The head of our toy robot is two shells joined on a vertical plane, and you have the front one. It carries the face and half of the neck on which the head turns by hand, 20 degrees each way.

Take the middle of the torso's top face as datum. The torso has a 10.2 mm bore there through a 1.6 mm wall. A rib 4.8 to 6.4 mm below the face has a 10.5 mm seat for an O-ring, 8 x 1.5, whose friction holds the pose. Stop ribs stand at x ±6.9 to ±8.9, 6.1 mm ahead of the joint plane, from the face to 3.2 mm below it.

Screws of 2.3 x 8 come from the rear shell at x ±8, z 29.2. A visor, 33 mm wide from z 6.6 to 22, is cemented in from behind. Two 0.9 mm wires climb through the neck to its lamp.

A child may pull the head up with 70 N. 200,000 a year, for indoor use.

Splitting the neck with the head lets both shells carry half of it, so the neck costs no extra part. The shell is ABS, 1.6 mm thick, from a two-plate mould.

The neck is a 10 mm peg with a 5.4 mm bore for the wires. Its 14 mm flange, 1.8 to 3.2 mm below the torso's face, catches under the wall. At 70 N the peg sees 70 / 55.6 mm² = 1.3 MPa. An 8.1 mm groove leaves the 1.5 mm O-ring 1.2 mm of room, a squeeze of a fifth.

Two lugs reach 9.5 mm to the sides and are 3 mm deep on this half. After 20 degrees the corner of the one that swings forward stands 9.5 x sin 20° + 3 x cos 20° = 6.1 mm from the joint plane and meets its rib. The shell ends 0.25 mm above the torso.

The visor opening is cut straight through. Two bosses have 1.85 mm pilots, and spigots that locate the rear shell. Brow, crest, slotted mouth and ribbed ear pads are relief that draws forward.

The model, in FreeCAD:

```python
"""Helmet front. The datum, the middle of the torso's top face, lies at z 168.3 here; the joint plane is y 0, and the face looks toward -y."""

import math

import FreeCAD as App
import Part
from FreeCAD import Vector


def tan(degrees):
    return math.tan(math.radians(degrees))


def polar(r, degrees, centre=(0, 0)):
    return centre[0] + r * math.cos(math.radians(degrees)), centre[1] + r * math.sin(math.radians(degrees))


def both(*points):
    """A symmetric outline from one half of it."""
    return [*points, *((-x, y) for x, y in reversed(points) if x)]


def flipped(points):
    return [(-x, y) for x, y in reversed(points)]


def rect(x0, x1, y0, y1):
    return [(x0, y0), (x1, y0), (x1, y1), (x0, y1)]


def centred(*rows):
    return tuple((x, -half, half, *rest) for x, half, *rest in rows)


def plane(origin, x_dir, z_dir):
    return App.Placement(origin, App.Rotation(x_dir, z_dir.cross(x_dir), z_dir, "ZXY"))


WALL = 1.6
DRAFT, PIN_DRAFT = 1, 0.6  # degrees: on walls and pockets; on ribs, bosses and bores
RELIEF = 0.7
FRONT = plane(Vector(0, 0, 0), Vector(1, 0, 0), Vector(0, -1, 0))
PILOT_D = 1.85
BOSS_D = 4.7
SPIGOT_D, SPIGOT_H = 3.9, 0.8
PEG_D, PEG_BORE, PEG_FLANGE_D, PEG_FLANGE, PEG_STUB_D, PEG_L = 10, 5.4, 14, (1.8, 3.2), 9.2, 7.8
RING_RIB = (4.8, 6.4)
RING_GROOVE_D = 8.1
RING_GROOVE_W = 2
RING_AT = sum(RING_RIB) / 2
FACE_GAP, SEAM_GAP = 0.25, 0.01
NECK_Z = 168.3
NECK_LUG = (9.5, 3)
HELMET = centred((NECK_Z + FACE_GAP, 9, 17, 9, 0.5), (170.2, 13, 19.5, 13.5, 0.5), (175, 18, 21, 18.5, 0.55), (182, 19.8, 21.5, 21, 0.58), (190, 19.9, 21.8, 21.5, 0.58),
                 (197, 18.4, 20.5, 20, 0.56), (203, 14, 15.5, 15, 0.55), (206.8, 8.5, 9, 8.5, 0.55), (208.4, 4, 4.5, 4.5, 0.55))
VISOR = both((0, 190.3), (15.6, 190.3), (16.6, 186.1), (14, 180.5), (12.8, 176.4), (3, 174.9), (2.5, 175.9))
MOUTH = both((2.3, 175.6), (4.4, 169.3))
MOUTH_SLOTS = [rect(-half, half, z, z + 0.6) for half, z in ((1.1, 173.9), (1.5, 172.4), (2.1, 170.9))]
CROWN_LINE, CHIN_LINE = rect(10.7, 11.3, 199.4, 215), [(5.2, 172.2), (10, 172.9), (13.4, 174.9), (13.1, 175.4), (9.8, 173.5), (5.2, 172.8)]
BROW = both((16.6, 191), (17.6, 194), (15, 198), (10, 198.6), (10, 215))
BROW_BAND = both((14.4, 192.8), (13.2, 196.9), (0, 197.8))
CREST, CREST_H = rect(-5.3, 5.3, 205, 215), 1.55
EAR_Z, EAR_R, EAR_X, EAR_RIBS = 190.7, 7, 21.6, (-3, -1, 1, 3)
HELMET_SCREWS = [(-8, 197.5), (8, 197.5)]


def bisect(values, x):
    """How many of the sorted values are not above x."""
    return sum(v <= x for v in values)


def stations(rows, grow, count=22):
    """Evenly spaced rows on a smooth curve that rounds off the given ones, moved out by grow."""
    for _ in range(5):
        rows = [rows[0], *(tuple(u + (v - u) * t for u, v in zip(a, b)) for a, b in zip(rows, rows[1:]) for t in (0.25, 0.75)), rows[-1]]
    xs = [r[0] for r in rows]

    def row_at(x):
        k = min(max(bisect(xs, x) - 1, 0), len(xs) - 2)
        t = min(max((x - xs[k]) / (xs[k + 1] - xs[k]), 0), 1)
        return [u + (v - u) * t for u, v in zip(rows[k], rows[k + 1])]

    fine, ball = [], [polar(grow, 180 * k / 24) for k in range(25)]
    for k in range(201):
        x = xs[0] - grow + (xs[-1] - xs[0] + 2 * grow) * (1 - math.cos(math.pi * k / 200)) / 2
        row = row_at(x)
        if grow > 0:
            fine.append((x, *(v + grow * way for v, way in zip(row[1:5], (-1, 1, 1, 1))), row[5]))
        else:
            near = [(row_at(x + along), out) for along, out in ball if xs[0] - 1e-6 <= x + along <= xs[-1] + 1e-6]
            fine.append((x, *(way * min(way * r[i] + out for r, out in near) for i, way in ((1, -1), (2, 1), (3, 1), (4, 1))), row[5]))
    run = [0]
    for a, b in zip(fine, fine[1:]):
        run.append(run[-1] + math.hypot(b[0] - a[0], max(abs(v - u) for u, v in zip(a[1:5], b[1:5]))))
    result_rows = []
    for i in range(count):
        s = run[-1] * i / (count - 1)
        k = min(bisect(run, s) - 1, 199)
        result_rows.append(tuple(u + (v - u) * (s - run[k]) / (run[k + 1] - run[k]) for u, v in zip(fine[k], fine[k + 1])))
    return result_rows


def hull(rows, grow=0.0):
    """The front half of a skin whose stations run up. It reaches a little past the seam, and every face has draft."""
    rows, wires = stations(rows, grow), []
    middle, half_length, past = (rows[0][0] + rows[-1][0]) / 2, (rows[-1][0] - rows[0][0]) / 2, 0.6 - 0.12 * grow
    for x, y0, y1, above, _, full in rows:
        y, half, high = (y0 + y1) / 2, (y1 - y0) / 2, above + past
        flank = half - min(tan(1.5 * DRAFT) * full * high, half * (1 - full) / 2)
        poles = both((half, 0), (flank, full * high), (full * half, high))
        points = [Vector(-y - u, past - h, x - (x - middle) / half_length * tan(1.5 * DRAFT) * h) for u, h in poles]
        curve = Part.BSplineCurve()
        curve.buildFromPolesMultsKnots(points, [4, 2, 4], [0, 0.5, 1], False, 3)
        wires.append(Part.Wire([curve.toShape(), Part.makeLine(points[-1], points[0])]))
    return Part.makeLoft(wires, True, False, False, 8)


def outline(points, r=0.0):
    """A closed wire through corners (x, y) or (x, y, radius); r rounds those without a radius of their own."""
    arcs = []
    for before, corner, after in zip([points[-1], *points], points, [*points[1:], points[0]]):
        p, radius = Vector(corner[0], corner[1], 0), corner[2] if len(corner) > 2 else r
        u, v = Vector(before[0], before[1], 0) - p, Vector(after[0], after[1], 0) - p
        half = u.getAngle(v) / 2
        leg = min(radius / math.tan(half), 0.48 * u.Length, 0.48 * v.Length)
        if leg > 0.01:
            u.normalize()
            v.normalize()
            arcs.append([p + u * leg, p + (u + v).normalize() * (leg * (1 - math.sin(half)) / math.cos(half)), p + v * leg])
        else:
            arcs.append([p])
    edges = []
    for arc, following in zip(arcs, [*arcs[1:], arcs[0]]):
        if len(arc) > 1:
            edges.append(Part.Arc(*arc).toShape())
        edges.append(Part.makeLine(arc[-1], following[0]))
    return Part.Wire(edges)


def prism(points, start, end, r=0.0):
    """An outline on the front plane, extruded from start to end."""
    face = Part.Face(outline(points, r))
    face.translate(Vector(0, 0, start))
    return face.extrude(Vector(0, 0, end - start)).transformed(FRONT.toMatrix())


def rib(x0, x1, z0, z1, start, end):
    """A rectangular rib toward the front; it narrows by the draft on its way."""
    wires = []
    for depth, by in ((start, 0), (end, tan(DRAFT) * (end - start))):
        corners = [Vector(x, -depth, z) for x, z in rect(x0 + by, x1 - by, z0 + by, z1 - by)]
        wires.append(Part.makePolygon([*corners, corners[0]]))
    return Part.makeLoft(wires, True, True)


def post(at, d, start, end, draft=PIN_DRAFT):
    """A round boss or core pin square to the front plane: d across at start, narrowing by the draft toward end."""
    base, direction = Vector(at[0], -start, at[1]), Vector(0, start - end, 0)
    length = abs(end - start)
    if not draft:
        return Part.makeCylinder(d / 2, length, base, direction)
    return Part.makeCone(d / 2, d / 2 - tan(draft) * length, length, base, direction)


def turned(place, profile):
    """A profile of (along, radius) or (along, radius, corner radius) revolved about the plane's x axis; its own seam lies away from the front."""
    points = [(profile[0][0], 0), *profile, (profile[-1][0], 0)]
    face = Part.Face(outline(points)).rotated(Vector(0, 0, 0), Vector(1, 0, 0), -80)
    return face.revolve(Vector(0, 0, 0), Vector(1, 0, 0), 360).transformed(place.toMatrix())


def past_seam():
    """All that the front half leaves to the other one."""
    return Part.makeBox(500, 100 + SEAM_GAP, 500, Vector(-250, -SEAM_GAP, -250))


def scoop(skin, *outlines):
    """All that lies outside a skin under the outlines: the tools that sink them to it."""
    return [prism(points, -0.3, 60).cut(skin) for points in outlines]


def rise(skin, x, z):
    """How far from the front plane the skin lies, over that place."""
    hits = Part.makeLine(Vector(x, 5, z), Vector(x, -60, z)).common(skin)
    return max((-v.Y for v in hits.Vertexes), default=0)


def sloping(skin, points, base, top, r):
    """A prism under the outline whose wall slopes where it passes from base to top, both measured above the skin."""
    rim, over = outline(points, r).OrderedEdges, 0.25
    run = 0.45 * (top - base + 2 * over)
    knots, total = [], 0
    for edge in rim:
        if edge.Length > 0.5:
            n = math.ceil(edge.Length / 14)
            knots += [total + edge.Length * k / n for k in range(n)]
        total += edge.Length

    def on_rim(distance):
        for edge in rim:
            if distance <= edge.Length:
                break
            distance -= edge.Length
        t = edge.FirstParameter + (edge.LastParameter - edge.FirstParameter) * distance / edge.Length
        return edge.valueAt(t), edge.tangentAt(t)

    along = [on_rim(u) for a, b in zip(knots, [*knots[1:], total + knots[0]]) for u in (a, (a + b) / 2 % total)]
    up = Vector(0, 0, 0)
    for (p, _), (q, _) in zip(along, [*along[1:], along[0]]):
        up = up + p.cross(q)
    up.normalize()
    depths = [rise(skin, p.x, p.y) for p, _ in along]
    spots = [(p, tangent.cross(up), max(depth, 0.62 * max(depths))) for (p, tangent), depth in zip(along, depths)]  # where the skin is steep the edge stays square
    rings = []
    for out, level, follow in ((run + 0.45, -12, 0), (run, base - over, 1), (-run, top + over, 1), (-run, 45, 0)):
        ring = [p + n * out + Vector(0, 0, level + follow * depth) for p, n, depth in spots]
        rings.append([(a, middle * 2 - (a + b) * 0.5, b) for a, middle, b in zip(ring[::2], ring[1::2], [*ring[2::2], ring[0]])])
    faces = []
    for lower, upper in zip(rings, rings[1:]):
        for a, b in zip(lower, upper):
            wall = Part.BSplineSurface()
            wall.buildFromPolesMultsKnots([[p, q] for p, q in zip(a, b)], [3, 3], [2, 2], [0, 1], [0, 1], False, False, 2, 1)
            faces.append(wall.toShape())
    for ring in (rings[0], rings[-1]):
        edges = []
        for poles in ring:
            curve = Part.BezierCurve()
            curve.setPoles(list(poles))
            edges.append(curve.toShape())
        faces.append(Part.Face(Part.Wire(edges)))
    return Part.Solid(Part.Shell(faces)).transformed(FRONT.toMatrix())


def panel(skin, points, top, base=0.0, r=1.0):
    """A raised panel with a sloping edge, from base to top above the skin."""
    return helmet_skin(top).common(sloping(skin, points, base, top, r))


def screw_bosses(places, d):
    return [post(at, d, -2, 45, -PIN_DRAFT) for at in places]


def spigots(places):
    return [post(at, SPIGOT_D, 1, -SPIGOT_H, 0) for at in places]


def pilots(places, room):
    """Pilot holes, cored down toward the wall."""
    return [post(at, PILOT_D, -1, min(rise(room, *at) - 0.7, 8 * PILOT_D)) for at in places]


def peg(place):
    """Neck peg along the plane's x axis, which starts at the torso's face and points into it."""
    (a, b), near, far = PEG_FLANGE, RING_AT - RING_GROOVE_W / 2, RING_AT + RING_GROOVE_W / 2
    return turned(place, [(-FACE_GAP - 1, PEG_D / 2), (a, PEG_D / 2), (a + 0.1, PEG_FLANGE_D / 2), (b - 0.1, PEG_FLANGE_D / 2), (b, PEG_STUB_D / 2),
                          (near - 0.05, PEG_STUB_D / 2), (near, RING_GROOVE_D / 2), (far, RING_GROOVE_D / 2), (far + 0.05, PEG_STUB_D / 2), (PEG_L - 0.3, PEG_STUB_D / 2), (PEG_L, PEG_STUB_D / 2 - 0.5)])


def peg_bore(place):
    return turned(place, [(-FACE_GAP - 3, PEG_BORE / 2), (PEG_L + 0.5, PEG_BORE / 2)])


NECK = plane(Vector(0, 0, NECK_Z), Vector(0, 0, -1), Vector(0, -1, 0))


def helmet_skin(grow=0.0):
    return hull(HELMET, grow)


def helmet_half():
    skin = helmet_skin()
    room = helmet_skin(-WALL).cut(screw_bosses(HELMET_SCREWS, BOSS_D))
    half = skin.fuse(panel(skin, BROW, RELIEF / 2))
    half = half.fuse(panel(skin, CREST, CREST_H, RELIEF / 2))
    half = half.fuse(panel(skin, BROW_BAND, RELIEF, RELIEF / 2))
    half = half.fuse(panel(skin, MOUTH, CREST_H, RELIEF))
    half = half.cut(scoop(helmet_skin(CREST_H - 0.5), *MOUTH_SLOTS))
    half = half.cut(scoop(helmet_skin(-0.25), CROWN_LINE, flipped(CROWN_LINE), CHIN_LINE, flipped(CHIN_LINE)))
    for hand in (-1, 1):  # ear pads, ribbed in front
        ear = plane(Vector(0, 0, EAR_Z), Vector(hand, 0, 0), Vector(0, -1, 0))
        half = half.fuse(turned(ear, [(16.5, EAR_R + 0.3), (EAR_X - 1, EAR_R - 0.4, 1), (EAR_X, 2)]))
        x0, x1 = sorted((hand * 17.6, hand * (EAR_X - 0.6)))
        half = half.fuse([rib(x0, x1, EAR_Z + z - 0.5, EAR_Z + z + 0.5, 3, 7.6 - abs(z) / 4) for z in EAR_RIBS])
    half = half.fuse(peg(NECK))
    # two lugs that limit the turn
    half = half.fuse(Part.makeBox(2 * NECK_LUG[0], 2 * NECK_LUG[1], 1.1, Vector(-NECK_LUG[0], -NECK_LUG[1], NECK_Z - sum(PEG_FLANGE) / 2 - 0.55)))
    return half.cut(room).cut(past_seam()).cut(peg_bore(NECK))


helmet = helmet_half().fuse(spigots(HELMET_SCREWS))
helmet = helmet.cut([prism(VISOR, 3, 30, 0.4), *pilots(HELMET_SCREWS, helmet_skin(-WALL))])

result = helmet.removeSplitter()
Part.show(result)
```
